This panel closes the underside of a chest of drawers, below the lowest drawer.

- It rests on two ledges at the same height. Measured back from the front rail's shoulder, the front ledge runs from 0 to 12 mm and the rear one from 308 to 320 mm.
- The wooden runners at its two sides have inner faces 890 mm apart. They are set in place as the frame is glued up.
- The drawer runs 9 mm above the ledges and must never touch the panel.
- The rear ledge moves a few millimetres to and fro against the front one as the chest's sides swell and shrink.
- It carries its own weight and the odd small thing that falls behind a drawer.
- Rooms at 35 to 60% relative humidity; 120 a year.

A plain sawn rectangle of 4 mm plywood, 890 x 317 mm, does this job. A solid pine panel with its grain across the chest would move about 317 x 4 x 0.0027 = 3.4 mm with the seasons, while the runners beside it keep their length, so it couldn't be glued to them. Plywood hardly moves.

At 4 mm it lies 5 mm below the drawer's running level, and it spans only 296 mm between the ledges.

The width fills the space between the runners, so the panel can be glued along both sides and to the front ledge, and it helps to keep the frame square. The length stops 3 mm short of the rear shoulder. There the panel overlaps the ledge by 9 mm and lies dry, free to slide. It needs no holes, rebates or finish.

The model, in FreeCAD:

```python
"""Dust board."""

import FreeCAD as App
import Part
from FreeCAD import Vector

THIN_PLY = 4
HALF = 510
SIDE = 18
INSIDE = HALF - SIDE
HOUSING = 7
RAIL_D, BACK_RAIL_D, LAP, LAP_ROOM = 85, 50, 12, 3
BACK_Y = 431
RUNNER_W = 54
RUNNER_X = INSIDE + HOUSING - RUNNER_W / 2
RUNNER_L = BACK_Y - BACK_RAIL_D - RAIL_D + 2 * LAP - LAP_ROOM
x = 2 * RUNNER_X - RUNNER_W
y = RUNNER_L
z = THIN_PLY

result = Part.makeBox(x, y, z, Vector(-x / 2, 0, 0))
Part.show(result)
```
